A pilot's control wheel in a simulator must come to a hard stop at 70° either way. The wheel has two level arms of 22 mm round tube, in line through its axis. They turn in front of a flat steel plate, with the arms' centre line 26.5 mm out from its face. The hub between them sweeps a circle of 46 mm radius, and the plate reaches 140 mm below the axis. The wheel's drive can push with 40 Nm, and the arms mustn't be dented by repeated contact. Eight are wanted a year.

At 70° an arm points down, 20° off the vertical. One block under the hub can therefore stop both directions, one arm on each of its ends.

I saw it from 30 × 35 mm S235 bar and weld it to the plate, centred 70 mm below the axis. It starts 55 mm below the axis, 9 mm clear of the hub. It stands 35 mm high, so the arm's centre line, at 26.5 mm, meets solid metal.

The ends are mitred 20° off square, which makes them parallel to the arm at the stop. The tube then lies along the full face, about 32 mm, and isn't hit by a corner. The block is 27.5 mm long in the middle, and that length sets the 70°. At 70 mm from the axis, 40 Nm gives about 570 N, small for the block and its weld.

The model, in CadQuery:

```python
"""Wheel stop. Stands under the hub; at either end of the wheel's swing an arm (HORN in the code) lies along one of its mitred ends.
The origin is the middle of one mitred end, 70 mm below the wheel's axis and 17.5 mm out from the plate's face; x runs along the block, y down, z away from the plate."""

import math
import cadquery as cq

HORN_D = 22
WHEEL_SWING, WHEEL_STOP, WHEEL_STOP_DROP = 70, dict(w=30, h=35), 70

swing = math.radians(WHEEL_SWING)
WHEEL_STOP_HALF = (WHEEL_STOP_DROP * math.cos(swing) - HORN_D / 2) / math.sin(swing)
length = 2 * WHEEL_STOP_HALF
half_w = WHEEL_STOP["w"] / 2
mitre = half_w / math.tan(swing)

result = (
    cq.Workplane("XY")
    .polyline([
        (mitre, -half_w),
        (length - mitre, -half_w),
        (length + mitre, half_w),
        (-mitre, half_w),
    ])
    .close()
    .extrude(WHEEL_STOP["h"] / 2, both=True)
)
```
